Design the flat rear cover of a robot's column; it also carries the air and a few fittings. Datum: mid-width, z = 0 at the column's lower edge.

It seats on two plate edges with M3 threads at x = ±42, z = 7 and 702. White corner covers end at x = ±50.5, and a dome meets them at z = 712; hide both joints. Two stiffeners will be cemented behind, at 45 to 48 mm either side of the middle.

Fittings: an 80 mm fan at z = 523 (M4, 71.5 mm square, 76 mm opening); a 16 mm push button at z = 373; an 8 mm earphone socket at z = 593; a floor sensor at z = 29 (M3 at x = ±15, its plug through the middle). Up to 80 W of heat leaves here, with air drawn in low down at 10 K rise. Fingers must stay out. 30 a year.

All of this is holes in a flat cover, so it is CNC-routed from 3 mm black ABS; a 3 mm cutter passes every hole and slot. A laser would melt the edges and give off hydrogen cyanide. The slots then cost only cutting time.

At 114 mm wide it overlaps the corner covers by 6.5 mm a side, and at 723 mm long it runs 11 mm over the dome's seam. The sheet is floppy alone and relies on the stiffeners, so every opening stays inside ±45 mm.

Eighty watts at 10 K needs 80 / (1.2 x 1005 x 10) = 6.6 litres a second. Seven slots before the fan, shortened to follow its round opening, give about 2,060 mm², so the air leaves at 3.2 m/s. Seven 76 mm slots round z = 83 let it in. All are 4.5 mm high, too narrow for a finger.

The plate screws get 3.8 mm holes for scatter; the fittings get close ones.

CAD program (build123d, mm):

```python
"""Rear strip."""

from math import sqrt
from build123d import *

SKIN_T = 3
SKIN_HOLE = 3.8
STRIP_W = 114
STRIP_SCREW_X = 42
PLATE_T = 8
FLOOR_Z = 102
DECK_Z = 268
GAP_H = 48
TOP_Z = 1025
STRIP_TOP = 1050
GAP_Z = DECK_Z + PLATE_T + SKIN_T
COLUMN_Z = GAP_Z + GAP_H
FOOT_Z = COLUMN_Z + SKIN_T
FLOOR_ROW, DECK_ROW, FOOT_ROW, TOP_ROW = (z + PLATE_T / 2 for z in (FLOOR_Z, DECK_Z, FOOT_Z, TOP_Z))  # heights of the skin screws
DROP_HOLES = 30
DROP_LEAD_D = 10
REAR_DROP_Z = 356
RELEASE_Z, RELEASE_D = 700, 16  # the button that frees the brakes, for wheeling it by hand
JACK_Z = 920
JACK_D = 8
FAN = 80
FAN_Z = 850
FAN_HOLES = 71.5
INLET_Z = 410
CLEAR = {2: 2.4, 2.5: 2.9, 3: 3.4, 4: 4.5, 5: 5.5, 6: 6.6}


def grid(size, at=(0, 0)):
    return [(at[0] + sx * size[0] / 2, at[1] + sy * size[1] / 2) for sx in (-1, 1) for sy in (-1, 1)]


DROP_EARS = [(s * DROP_HOLES / 2, 0) for s in (-1, 1)]


def strip(bottom, top, holes, vents=()):
    """A black strip lying flat, y up from its lower edge. holes: (d, points); vents: (length, height); heights are above the floor."""
    with BuildPart() as sheet:
        with BuildSketch():
            RectangleRounded(STRIP_W, top - bottom, 1, align=(Align.CENTER, Align.MIN))
            for d, points in holes:
                with Locations(*[(x, z - bottom) for x, z in points]):
                    Circle(d / 2, mode=Mode.SUBTRACT)
            for length, z in vents:
                with Locations((0, z - bottom)):
                    SlotOverall(length, 4.5, mode=Mode.SUBTRACT)
        extrude(amount=SKIN_T)
    return sheet.part


COLUMN_STRIP_SCREWS = [(s * STRIP_SCREW_X, z) for s in (-1, 1) for z in (FOOT_ROW, TOP_ROW)]
REAR_DROP_SCREWS = [(x, REAR_DROP_Z) for x, _ in DROP_EARS]

outlet = [(round(2 * sqrt((FAN / 2 - 2) ** 2 - (9 * k) ** 2)), FAN_Z + 9 * k) for k in range(-3, 4)]
inlet = [(FAN - 4, INLET_Z + 9 * k) for k in range(-3, 4)]

result = strip(COLUMN_Z, STRIP_TOP, [(SKIN_HOLE, COLUMN_STRIP_SCREWS), (CLEAR[4], grid((FAN_HOLES, FAN_HOLES), (0, FAN_Z))),
                                   (RELEASE_D + 0.3, [(0, RELEASE_Z)]), (JACK_D + 0.3, [(0, JACK_Z)]), (CLEAR[3], REAR_DROP_SCREWS), (DROP_LEAD_D, [(0, REAR_DROP_Z)])], outlet + inlet)
```
